- Ties a tilt servo, a pivot and a face together; all nod 45 degrees each way.
- Datum: tilt axis; x right from the face's centre plane, y rear, z up.
- Servo body: x -16 to 8, y ±6.1, z -6.1 to 16.7. Its ears' left faces are at x -12.5, with M2 holes at z -8.6 and 19.2.
- Pivot bush on the axis at the right, held by an M2 screw.
- Yoke arms' inner faces at x -21.5 and 13.5. The servo's spline ends at x -23.5, so the head goes in shifted at least 2 mm right.
- Face: two M2 screws at x 0, z 4.5 and 10.5; 8 mm standoffs end at y -18.1.
- A fixed servo below: x ±6.1, top at z -10, y -12.2 to 10.6.
- A hand presses 50 N down; 1,500 a year.

The bracket wraps the servo in a U of 2 mm aluminium, laser-cut and bent. The threads for the ears and the pivot are drilled after bending, so their positions do not depend on the bends.

On the left, two 4.5 mm fingers take the ears and the servo's body passes between them. On the right, a cheek with its outer face at x 10.8 takes the bush. That leaves 2.7 mm to the yoke's arm, enough to shift the head and lower it in, but only with the face tilted up about 20 degrees. Shifted 2 mm, the lower finger reaches x -5, over the fixed servo: level, its end at z -10.8 would run 0.8 mm into that servo; at 20 degrees up it stays 2.6 mm above.

The web's inner face is at y -8.1: half the servo's width plus the 2 mm bend radius, so the case does not ride on the bends. The web ends at z -3; at 45 degrees down it passes 0.7 mm above the fixed servo. The lower finger starts at x -7, which clears that servo's side by 0.9 mm.

CAD program (FreeCAD, mm):

```python
"""Head bracket. A U round the tilt servo: two fingers on the left take its ears, the right cheek takes the pivot."""

import math

import FreeCAD as App
import Part
from FreeCAD import Vector

M2 = 2
M2_CLEAR = 2.2
SERVO_L = 22.8
SERVO_W = 12.2
SERVO_TIP = 31.5
SERVO_MID = SERVO_L / 2 - SERVO_W / 2
EAR_Z, EAR_T, EAR_L, EAR_HOLES = 18, 2.5, 32.2, 27.8
EARS = [SERVO_MID + s * EAR_HOLES / 2 for s in (-1, 1)]
SERVO_PLAY = 0.2
SHEET, BEND_R = 2, 2
ARM_LEFT = -21.5
TILT_SERVO_X = ARM_LEFT - SHEET + SERVO_TIP
CHEEK_LEFT = TILT_SERVO_X - EAR_Z - EAR_T
CHEEK_RIGHT = TILT_SERVO_X + 0.8
WEB_Y = -(SERVO_W / 2 + BEND_R)
WEB_LOW, WEB_HIGH, WEB_R, FINGER_END, FINGER_RELIEF = -3, 13.5, 1, -7, 0.3
CHEEK_BACK, CHEEK_R = 5, 3
FACE_POSTS = (4.5, 10.5)


def u_section(left, right, height):
    """Sheet bent to a U between two inner faces; the inside of its back is at 0."""
    sides = []
    for out in (SHEET, 0):
        d = (BEND_R + out) * math.sqrt(0.5)
        a, b = left + BEND_R, right - BEND_R
        sides.append([
            Part.LineSegment(Vector(left - out, height, 0), Vector(left - out, BEND_R, 0)),
            Part.Arc(Vector(left - out, BEND_R, 0), Vector(a - d, BEND_R - d, 0), Vector(a, -out, 0)),
            Part.LineSegment(Vector(a, -out, 0), Vector(b, -out, 0)),
            Part.Arc(Vector(b, -out, 0), Vector(b + d, BEND_R - d, 0), Vector(right + out, BEND_R, 0)),
            Part.LineSegment(Vector(right + out, BEND_R, 0), Vector(right + out, height, 0)),
        ])
    outer, inner = sides
    right_end = Part.LineSegment(Vector(right + SHEET, height, 0), Vector(right, height, 0))
    left_end = Part.LineSegment(Vector(left, height, 0), Vector(left - SHEET, height, 0))
    outline = outer + [right_end] + inner[::-1] + [left_end]
    return Part.Face(Part.Wire([c.toShape() for c in outline]))


low = SERVO_MID - EAR_L / 2
section = u_section(CHEEK_LEFT, CHEEK_RIGHT, SERVO_W / 2 - WEB_Y)
bracket = section.translated(Vector(0, WEB_Y, low)).extrude(Vector(0, 0, EAR_L))

window = SERVO_L + 2 * SERVO_PLAY
cuts = [
    Part.makeBox(EAR_L, 2 * EAR_L, EAR_L, Vector(FINGER_END, -EAR_L, WEB_HIGH)),
    Part.makeBox(EAR_L, 2 * EAR_L, EAR_L, Vector(FINGER_END, -EAR_L, WEB_LOW - EAR_L)),
    Part.makeBox(EAR_L, 2 * EAR_L, window,
                 Vector(CHEEK_LEFT + BEND_R + FINGER_RELIEF - EAR_L, -EAR_L, SERVO_MID - window / 2)),
]
cuts += [Part.makeCylinder(M2_CLEAR / 2, 2 * EAR_L, Vector(0, -EAR_L, z), Vector(0, 1, 0)) for z in FACE_POSTS]
for c in cuts:
    bracket = bracket.cut(c)

# finger tips and the corners where the fingers meet the web
bracket = bracket.makeFillet(WEB_R, [
    e for e in bracket.Edges
    if abs(e.CenterOfMass.x - FINGER_END) < 0.01 and e.BoundBox.XLength < 0.01 and e.BoundBox.ZLength < 0.01
])

bracket = bracket.cut(Part.makeBox(2 * SHEET, SERVO_W, 2 * EAR_L, Vector(CHEEK_RIGHT - SHEET, CHEEK_BACK, -EAR_L)))
bracket = bracket.makeFillet(CHEEK_R, [
    e for e in bracket.Edges
    if e.CenterOfMass.x > 0 and abs(e.CenterOfMass.y - CHEEK_BACK) < 0.01
    and e.BoundBox.YLength < 0.01 and e.BoundBox.ZLength < 0.01
])

for x, z in [(CHEEK_LEFT - SHEET, z) for z in EARS] + [(CHEEK_RIGHT, 0)]:
    bracket = bracket.cut(Part.makeCylinder(M2 / 2, SHEET, Vector(x, 0, z), Vector(1, 0, 0)))

result = bracket
Part.show(result)
```
